After every flight someone pulls a 6.7 kg battery out of a drone with one hand, by this grip. The battery's top has a slot for it, 145 × 25 mm and 11 mm deep, and nothing may stand above the top face. Below the slot's middle the hand has a well 108 mm long and 76 mm wide with 27 mm of depth. Two 4.2 mm screws go down into the slot's floor, 64 mm either side of the middle. Weight and catches together need about 106 N; design for 200 N straight up, for a jerk with a gloved, wet hand. It lives outdoors with pesticide about. We build 4,000 batteries a year.

The grip is a beam held down at two screws and pulled up in the middle. With 200 N over 128 mm the moment is 200 × 128 / 4 = 6,400 N mm.

A solid bar 11 mm thick would sink and cool slowly in the mould, so I hollow it from below. That leaves a 3 mm top, 2.8 mm side walls and one 2.2 mm rib along the middle. The section has about 1,350 mm⁴, and the lower edges see some 32 MPa. Moist PA6-GF30 bears about 100.

At the screws the bar fills out into 14 mm posts. Each screw head sits in a 9.2 mm well on 3 mm of material, below the surface and clear of the hand.

The upper edges are rounded at 3 mm. Fingers do feel the wall edges underneath, which I accept for a lift of a few seconds.

The part in FreeCAD (millimetres):

```python
"""Battery handle."""

import math
import FreeCAD as App
import Part
from FreeCAD import Vector

DRAFT = 1
HANDLE_SCREW = 64


def outline(w, h, r, z, inset=0):
    """A rounded rectangle at height z, its edges moved inward by inset."""
    x, y, r = w / 2 - inset, h / 2 - inset, r - inset
    centres = [(x - r, y - r), (r - x, y - r), (r - x, r - y), (x - r, r - y)]
    arcs = [Part.makeCircle(r, Vector(cx, cy, z), Vector(0, 0, 1), 90 * k, 90 * k + 90)
            for k, (cx, cy) in enumerate(centres)]
    sides = [
        Part.makeLine(Vector(x - r, y, z), Vector(r - x, y, z)),
        Part.makeLine(Vector(-x, y - r, z), Vector(-x, r - y, z)),
        Part.makeLine(Vector(r - x, -y, z), Vector(x - r, -y, z)),
        Part.makeLine(Vector(x, r - y, z), Vector(x, y - r, z)),
    ]
    edges = []
    for arc, side in zip(arcs, sides):
        edges += [arc, side]
    return Part.Wire(edges)


def prism(plan, z0, z1, draft=DRAFT, inset=0):
    """An outline drawn at z0 and extruded to z1, narrowing by draft."""
    narrowing = abs(z1 - z0) * math.tan(math.radians(draft))
    return Part.makeLoft([outline(*plan, z0, inset), outline(*plan, z1, inset + narrowing)], True, True)


def rod(spot, d, z0, z1, draft=0):
    foot, axis, length = Vector(*spot, z0), Vector(0, 0, z1 - z0), abs(z1 - z0)
    if not draft:
        return Part.makeCylinder(d / 2, length, foot, axis)
    tip = d / 2 - length * math.tan(math.radians(draft))
    return Part.makeCone(d / 2, tip, length, foot, axis)


HANDLE_PLAN = (144, 24, 5)

screws = [(-HANDLE_SCREW, 0), (HANDLE_SCREW, 0)]

piece = prism(HANDLE_PLAN, 0, 11, 2)
piece = piece.makeFillet(3, [e for e in piece.Edges if e.CenterOfMass.z > 11 - 0.01])

# The room inside leaves the rib and the screw bosses that stand in it
top = 2.2 / 2
bottom = top - 10 * math.tan(math.radians(DRAFT))
rib = Part.Face(Part.makePolygon([
    Vector(-75, -top, 9),
    Vector(-75, -bottom, -1),
    Vector(-75, bottom, -1),
    Vector(-75, top, 9),
    Vector(-75, -top, 9),
])).extrude(Vector(150, 0, 0))
room = prism(HANDLE_PLAN, 0, 8, 2, inset=2.8).cut(rib)
for spot in screws:
    room = room.cut(rod(spot, 14, 9, -1, DRAFT))
for solid in room.Solids:
    piece = piece.cut(solid)

for spot in screws:
    piece = piece.cut(rod(spot, 9.2, 11, 3, DRAFT))
    piece = piece.cut(rod(spot, 4.6, 0, 3))

result = piece
Part.show(result)
```
